Our vibratory feeder stands on two crosswise bars that lie flat on the machine table, and I need that bar designed. Measure from its middle. The table has two M5 threads, 47 mm to each side. The feeder rests on each bar through two rubber buffers, 15 mm in diameter, 30 mm to each side; each has an M4 thread, 4 mm deep, that opens downward.

A 16 kg feeder puts 16 x 9.81 / 2 = 78 N on a bar, and the buffers take up most of the vibration. With the feeder assembled, the table screws can be reached only from straight above.

Feeders stand side by side, so 120 mm across is the limit. The buffers may sit up to 20 mm above the table. The hall is dry, and setters handle the bars. We need 800 a year.

The bar joins two hole patterns that are screwed from opposite sides. The buffers' threads open downward, so their M4 screws come from below. Their heads must be sunk or the bar would rock on the table. The 8 mm bores are 5.5 deep for a head 4 high, and the 4.5 mm left lets an M4 x 8 screw reach 3.5 mm into the 4 mm thread.

The table screws go in from above, in 10 mm bores of the same depth. They start 4.5 mm outside the buffers, so a head never touches rubber. At 106 mm long the bar ends 1 mm beyond these bores and stays inside 120. The 20 mm width leaves 2.5 mm on each side of a buffer.

With 78 N pressing it onto a flat table, strength decides nothing, so it is S235. The outline is laser-cut from 10 mm plate and the holes are counterbored from both faces. Nickel keeps rust off a part that is handled. The top edges have a 0.5 mm chamfer.

The model, in FreeCAD:

```python
"""Foot bar."""

import FreeCAD as App
import Part
from FreeCAD import Vector

CLEAR = {4: 4.5, 5: 5.5, 6: 6.6}
FOOT_L, FOOT_W, FOOT_H, FOOT_R, FOOT_CHAMFER = 106, 20, 10, 4, 0.5
FOOT_HOLE_Y, FOOT_BORE_D, BUFFER_BORE_D, FOOT_BORE_DEPTH = 47, 10, 8, 5.5  # M5 to the table, M4 to the buffers
PLATE_T = 6
PLATE_SPAN = 54  # between the feeder's two side plates; each stands centred on its buffers
PLATE_Y = (PLATE_SPAN + PLATE_T) / 2


def pair(pitch, middle=0):
    return middle - pitch / 2, middle + pitch / 2


def foot_bar_blank():
    box = Part.makeBox(FOOT_W, FOOT_L, FOOT_H, Vector(-FOOT_W / 2, -FOOT_L / 2, 0))
    corners = [e for e in box.Edges if abs(e.CenterOfMass.z - FOOT_H / 2) < 1e-4]
    return box.makeFillet(FOOT_R, corners)


bar = foot_bar_blank()
top_edges = [e for e in bar.Edges if e.CenterOfMass.z > FOOT_H - 1e-4]
bar = bar.makeChamfer(FOOT_CHAMFER, top_edges)

holes = []
for y in pair(2 * FOOT_HOLE_Y):
    holes.append(Part.makeCylinder(CLEAR[5] / 2, FOOT_H + 2, Vector(0, y, -1)))
    holes.append(Part.makeCylinder(FOOT_BORE_D / 2, FOOT_BORE_DEPTH + 1, Vector(0, y, FOOT_H - FOOT_BORE_DEPTH)))
for y in pair(2 * PLATE_Y):
    holes.append(Part.makeCylinder(CLEAR[4] / 2, FOOT_H + 2, Vector(0, y, -1)))
    holes.append(Part.makeCylinder(BUFFER_BORE_D / 2, FOOT_BORE_DEPTH + 1, Vector(0, y, -1)))

result = bar.cut(holes).removeSplitter()
Part.show(result)
```
